A servo motor drives a robot's wrist through a toothed belt. The plate to be designed holds the motor in the wrist casting and lets the belt be tensioned.

Datum: the motor's axis at its nominal place, on the casting's seat; x toward the driven pulley, 217.4 mm away.
- Motor, inserted through an opening behind the seat: 80 mm square, pilot 70 mm, four M5 screws on a 90 mm circle at 45°, driven from the motor's side. Its face lies in the seat's plane.
- Casting: four M6 threads at (−22, ±52) and (38, ±52). The pocket round the seat runs from x = −56 to 58 and y = −62 to 62, with its two corners at −x cut off.
- Adjustment: 2 mm each way along x.
- Belt pull about 800 N at peak torque; motor 4.6 kg.
- Production: 300 a year.

The plate needs an accurate pilot bore, threads and slots in a flat piece, so it is milled from 6061-T6 plate.

It is 10 mm thick, which gives the motor's M5 screws threads of twice their diameter. The 70 mm bore goes right through, centres the motor and lets its shaft and pulley out on the belt's side.

Four slots 6.6 mm wide let the plate slide 2 mm each way along the line between the pulleys. Tightening four M6 screws then holds it by friction. Beside the slot each head bears on only about 18 mm² of aluminium, so the screws are tightened to about 4 kN. At a friction of 0.15 they hold 2.4 kN, three times the belt's 800 N, so no jack screw is needed to keep the tension.

The outline is 104 × 118 mm with two corners cut off, like the pocket. At either end of its travel it still has 2 mm or more of room along x, and 3 mm at each side.

The model, in build123d:

```python
"""J5 motor plate."""

from math import acos, atan2, cos, degrees, radians, sin, tan
from build123d import *

STOCK = 3
PITCH = {3: 0.5, 4: 0.7, 5: 0.8, 6: 1, 8: 1.25, 10: 1.5, 12: 1.75, 16: 2}
CLEAR = {3: 3.4, 4: 4.5, 5: 5.5, 6: 6.6, 8: 9, 10: 11, 12: 13.5, 16: 17.5}
FINE_PITCH = 1  # M10 x 1; this plate has no such thread


def polar(r, angle):
    return r * cos(radians(angle)), r * sin(radians(angle))


def ring(d, count, start=0):
    return [polar(d / 2, start + 360 * k / count) for k in range(count)]


MOTOR_80 = dict(frame=80, cap=76, length=210, flange=8, pilot=70, circle=90, screw=5, shaft=19, reach=35, key=(6, 6, 22), key_at=21)
J5_PLATE_T = 10
J5_PLATE_SCREWS = [(-22, 52), (-22, -52), (38, 52), (38, -52)]


def up(z, x=0, y=0):
    return Plane((x, y, z), (1, 0, 0), (0, 0, 1))


def down(z, x=0, y=0):
    return Plane((x, y, z), (1, 0, 0), (0, 0, -1))


def outline(points):
    """A face with corners (u, v), or (u, v, radius) where they are rounded."""
    if sum(a[0] * b[1] - a[1] * b[0] for a, b in zip(points, points[1:] + points[:1])) < 0:
        points = points[::-1]
    spots, runs = [Vector(p[0], p[1]) for p in points], []
    for k, p in enumerate(points):
        here = spots[k]
        if len(p) < 3:
            runs.append((here, None, here))
            continue
        a, b = (spots[k - 1] - here).normalized(), (spots[(k + 1) % len(spots)] - here).normalized()
        half = acos(a.dot(b)) / 2
        runs.append((here + a * (p[2] / tan(half)), here + (a + b).normalized() * (p[2] / sin(half) - p[2]), here + b * (p[2] / tan(half))))
    edges = []
    for (start, middle, end), following in zip(runs, runs[1:] + runs[:1]):
        if middle is not None:
            edges.append(Edge.make_three_point_arc(start, middle, end))
        if (following[0] - end).length > 1e-6:
            edges.append(Edge.make_line(end, following[0]))
    return upward(edges)


def upward(edges):
    face = Face(Wire(edges))
    return face if face.normal_at().Z > 0 else -face


def lozenge(a, ra, b, rb):
    """Two circles and their outer tangents."""
    a, b = Vector(a), Vector(b)
    way, lean = degrees(atan2((b - a).Y, (b - a).X)), degrees(acos((ra - rb) / (b - a).length))
    p = [a + polar(ra, way + t) for t in (lean, 180, -lean)] + [b + polar(rb, way + t) for t in (-lean, 0, lean)]
    return upward([Edge.make_three_point_arc(*p[:3]), Edge.make_line(p[2], p[3]), Edge.make_three_point_arc(*p[3:]), Edge.make_line(p[5], p[0])])


def pad(at, face, amount, taper=0, mode=Mode.ADD):
    extrude(at * face, amount=abs(amount), dir=at.z_dir * (1 if amount > 0 else -1), taper=taper, mode=mode)


def turned(at, points):
    return Solid.revolve(Plane(at.origin, at.x_dir, -at.y_dir) * outline(points), 360, Axis(at.origin, at.z_dir))


def cut_all(at, spots, points):
    tool = turned(Plane.XY, points)
    add([tool.moved(at.location * Pos(*spot)) for spot in spots], mode=Mode.SUBTRACT)


MACHINED = []


def note(kind, at, **sizes):
    MACHINED.append(dict(kind=kind, at=at, **sizes))


def bore(at, d, depth, core=0, above=STOCK + 1, lead=0):
    """A round seat with a flat floor; core is the diameter that is open already, lead its chamfer."""
    note("bore", at, d=d, depth=depth, core=core, above=above, lead=lead)
    mouth = [(d / 2, -lead), (d / 2 + lead, 0), (d / 2, 0)] if lead else []
    cut_all(at, [(0, 0)], [(0, -depth), (d / 2, -depth), *mouth, (d / 2, above), (0, above)])


def pocket(at, face, above):
    """Clears an outline down to at."""
    note("pocket", at, face=face, above=above)
    pad(at, face, above, mode=Mode.SUBTRACT)


def point(d, jig):
    return d / 2 / tan(radians(59 if jig else 70))


def tap(at, spots, d, depth, above=0.5, jig=False, fine=False):
    pitch = FINE_PITCH if fine else PITCH[d]
    core, deep = round((d - pitch) * 10 + 0.01) / 10, depth + 2 * pitch
    note("tap", at, spots=spots, d=d, pitch=pitch, depth=depth, core=core, deep=deep, above=above, jig=jig)
    cut_all(at, spots, [(0, -deep - point(core, jig)), (core / 2, -deep), (core / 2, -depth), (d / 2, -depth), (d / 2, above), (0, above)])


J5_PLATE_OUTLINE = [(-52, -34, 8), (-30, -59, 8), (52, -59, 8), (52, 59, 8), (-30, 59, 8), (-52, 34, 8)]
J5_SLOT = 2

with BuildPart() as plate:
    pad(up(0), outline(J5_PLATE_OUTLINE), J5_PLATE_T)
    bore(down(0), MOTOR_80["pilot"], J5_PLATE_T + 1, above=0.5, lead=0.5)
    tap(down(0), ring(MOTOR_80["circle"], 4, 45), 5, J5_PLATE_T + 2)
    for x, y in J5_PLATE_SCREWS:  # slots to tension the belt
        pocket(down(J5_PLATE_T + 0.5), lozenge((x - J5_SLOT, y), CLEAR[6] / 2, (x + J5_SLOT, y), CLEAR[6] / 2), J5_PLATE_T + 1)

result = plate.part
```
